Design the moving output of a micro linear servo, driven by an M1 x 0.25 steel screw 2.2 mm above a circuit board. It runs in a housing open to the board, 14.5 mm long inside, 2.99 mm wide at the board and 1.97 mm at the roof 3.35 mm up, and needs 9.1 mm of stroke with 0.6 mm spare at each end; a slot 13.8 x 1.0 mm, centred 0.1 mm forward of the room, opens through the roof's top at 3.95 mm. Pushrods of 0.5 or 0.7 mm wire hook in above the roof and pull up to 1.1 N, and a thumb may press down with 10 N. Underneath it carries a wiper of 0.08 mm sheet that needs 0.9 mm of height from the board, runs on two printed strips, 0.05 mm thick and 0.5 mm apart below the screw, and has slots of 1.25 x 0.35 mm across the travel, 1.7 mm forward of the middle, and 1.85 x 0.45 mm along it at the middle. Yearly need: 100,000.

The room less stroke and spare leaves a body 4.2 mm long. I give it 0.1 mm of play at each sloping flank, so that the housing keeps it from turning. Acetal slides well on steel and can be moulded and then tapped, with side pins coring the hole.

The tab is 0.8 mm thick. At 4.2 mm long it would strike the slot's ends in an overrun, so inside the slot it narrows to a 3.2 mm neck. Three holes, two of 0.6 and one of 0.8 mm, take both wires 4.85 mm above the board, low enough to limit tilting and high enough to clear the roof.

A thumb's push would bend the screw. A keel, 1.8 x 0.4 mm, therefore reaches down between the strips and lands on the board after 0.1 mm. It also passes through the wiper's long slot and keeps it straight. A flat peg, 1.2 x 0.3 mm, fills the other slot and is heat staked to a head 0.2 mm high.

CAD program (CadQuery, mm):

```python
"""Slider. About the middle of its thread. Drawn finished: the peg is staked and the hole has the thread's outside diameter.
As moulded, the peg is straight and longer, and the hole is the tap's pilot, 0.8."""

from math import sqrt
import cadquery as cq

WALL = 0.6
LEAD_IN = 0.1
SCREW_Z = 2.2
HOUSING_H = 3.95
HOUSING_FOOT_W = 4.2
HOUSING_TOP_W = 3
SMALL_R = 0.15
THREAD_D = 1
SLIDER_L = 4.2
SLIDER_GAP, SLIDER_PLAY, ROOF_PLAY = 0.9, 0.1, 0.2  # to the board, to each flank and to the roof
TAB_T, TAB_TOP, TAB_R = 0.8, 6.0, 0.7
NECK_L, NECK_TOP = 3.2, 4.1  # in the slot the tab is shorter, and clears the slot's ends in an overrun
LINK_HOLES, LINK_PITCH, LINK_Z = (0.6, 0.6, 0.8), 1.2, 4.85
KEEL_L, KEEL_W, KEEL_GAP = 1.8, 0.4, 0.1  # lands between the strips under a finger's press, before the screw can bend
PEG_X = -1.7
PEG_W = 1.2
PEG_T = 0.3
PEG_HEAD_RIM, PEG_HEAD_H = 0.2, 0.2
WIPER_T = 0.08
FLANK = (HOUSING_FOOT_W - HOUSING_TOP_W) / 2 / HOUSING_H
ROOM_H = HOUSING_H - WALL


def room_width(z):
    """Inside width of the housing at a height over the board."""
    return HOUSING_FOOT_W - 2 * WALL * sqrt(1 + FLANK**2) - 2 * FLANK * z


def tapered(foot, top, z0, z1, middle=0):
    """Corners of a trapezium."""
    return [(middle - foot / 2, z0), (middle + foot / 2, z0), (middle + top / 2, z1), (middle - top / 2, z1)]


def nut_hole():
    """The rear half of the slider's thread, countersunk."""
    r, mouth = THREAD_D / 2, SLIDER_L / 2
    return (
        cq.Workplane("XY")
        .polyline([(0, 0), (mouth, 0), (mouth, r + LEAD_IN), (mouth - LEAD_IN, r), (0, r)])
        .close()
        .revolve(360, (0, 0, 0), (1, 0, 0))
    )


def peg_outline(z, rim=0):
    return (
        cq.Workplane("XY", origin=(0, 0, z))
        .pushPoints([(PEG_X, 0)])
        .slot2D(PEG_W + 2 * rim, PEG_T + 2 * rim, 90)
    )


foot, top = SLIDER_GAP - SCREW_Z, ROOM_H - ROOF_PLAY - SCREW_Z
neck_top, tab_top = NECK_TOP - SCREW_Z, TAB_TOP - SCREW_Z

body = (
    cq.Workplane("YZ")
    .polyline(tapered(room_width(foot + SCREW_Z) - 2 * SLIDER_PLAY, room_width(top + SCREW_Z) - 2 * SLIDER_PLAY, foot, top))
    .close()
    .extrude(SLIDER_L / 2, both=True)
    .edges("|X and >Z")
    .chamfer(LEAD_IN)
)

tab = (
    cq.Workplane("XZ")
    .polyline([
        (-NECK_L / 2, top),
        (NECK_L / 2, top),
        (NECK_L / 2, neck_top),
        (SLIDER_L / 2, neck_top),
        (SLIDER_L / 2, tab_top),
        (-SLIDER_L / 2, tab_top),
        (-SLIDER_L / 2, neck_top),
        (-NECK_L / 2, neck_top),
    ])
    .close()
    .extrude(TAB_T / 2, both=True)
    .edges("|Y and >Z")
    .fillet(TAB_R)
    .edges("|Y")
    .filter(lambda e: abs(e.Center().z - neck_top) < 0.01)
    .fillet(SMALL_R)
)
for k, d in enumerate(LINK_HOLES):
    tab = tab.cut(
        cq.Workplane("XZ")
        .pushPoints([((k - 1) * LINK_PITCH, LINK_Z - SCREW_Z)])
        .circle(d / 2)
        .extrude(TAB_T, both=True)
    )

keel = (
    cq.Workplane("XY", origin=(0, 0, foot))
    .slot2D(KEEL_L, KEEL_W)
    .extrude(KEEL_GAP - SLIDER_GAP)
    .faces("<Z")
    .edges()
    .chamfer(LEAD_IN / 2)
)

peg = peg_outline(foot).extrude(-WIPER_T)
head = peg_outline(foot - WIPER_T, PEG_HEAD_RIM).extrude(-PEG_HEAD_H)

slider = body.union(tab).union(keel).union(peg).union(head)
for half in (nut_hole().mirror("YZ"), nut_hole()):
    slider = slider.cut(half, clean=False)

result = slider
```
